Two toothed pulleys in a robot arm turn on vertical axes, and their belts must not creep down off the teeth onto the fixed bearing screws underneath. One part should serve both. The pulleys are 88 and 78.4 mm across their teeth, and the belts stand 1.75 mm above these. Each pulley sits on a 52 mm hub and has four 3.4 mm through holes on a 64 mm circle, counterbored from above. Between a pulley's lower face and the screw heads there is 3.75 mm at the tighter place, and the housing wall is 48 mm from the axis. Speeds go up to 2,760 rpm. With two in each robot, we need 3,000 a year.

The larger belt is 91.5 mm across its back, and the wall allows 96. A disc of 93 mm carries the whole belt and keeps 1.5 mm from the wall; on the smaller pulley it simply stands out farther.

At 2 mm thick it leaves 1.75 mm over the screw heads at the tighter place. Nuts underneath would use that up, so the disc itself is tapped: four M3 threads, four turns each, take screws that come down through the pulley. The load is only the belt's edge, so that is enough.

The 53 mm bore clears the hub by 0.5 mm all round. The disc needs no centring fit, because it only guides an edge.

Steel holds the short threads better than aluminium would. DC01 sheet is laser cut, tapped in a jig, tumbled so that no burr cuts the belt, and zinc plated. 3,000 a year don't pay for a stamping die.

The model, in FreeCAD:

```python
"""Pulley flange. It carries the lower edge of the roll or the lift belt; its screws come down through the pulley."""

import math
import FreeCAD as App
import Part
from FreeCAD import Vector


def circle_of(count, across, start=0):
    turns = [math.radians(start + 360 * k / count) for k in range(count)]
    return [(across / 2 * math.cos(t), across / 2 * math.sin(t)) for t in turns]


NUT_HUB = 52
PULLEY_FLANGE = (93, NUT_HUB + 1, 2)
PULLEY_FLANGE_SCREWS = circle_of(4, 64)

flange = Part.makeCylinder(PULLEY_FLANGE[0] / 2, PULLEY_FLANGE[2])
flange = flange.cut(Part.makeCylinder(PULLEY_FLANGE[1] / 2, PULLEY_FLANGE[2] + 2, Vector(0, 0, -1)))
for x, y in PULLEY_FLANGE_SCREWS:
    flange = flange.cut(Part.makeCylinder(3 / 2, PULLEY_FLANGE[2] + 2, Vector(x, y, -1)))

result = flange
Part.show(result)
```
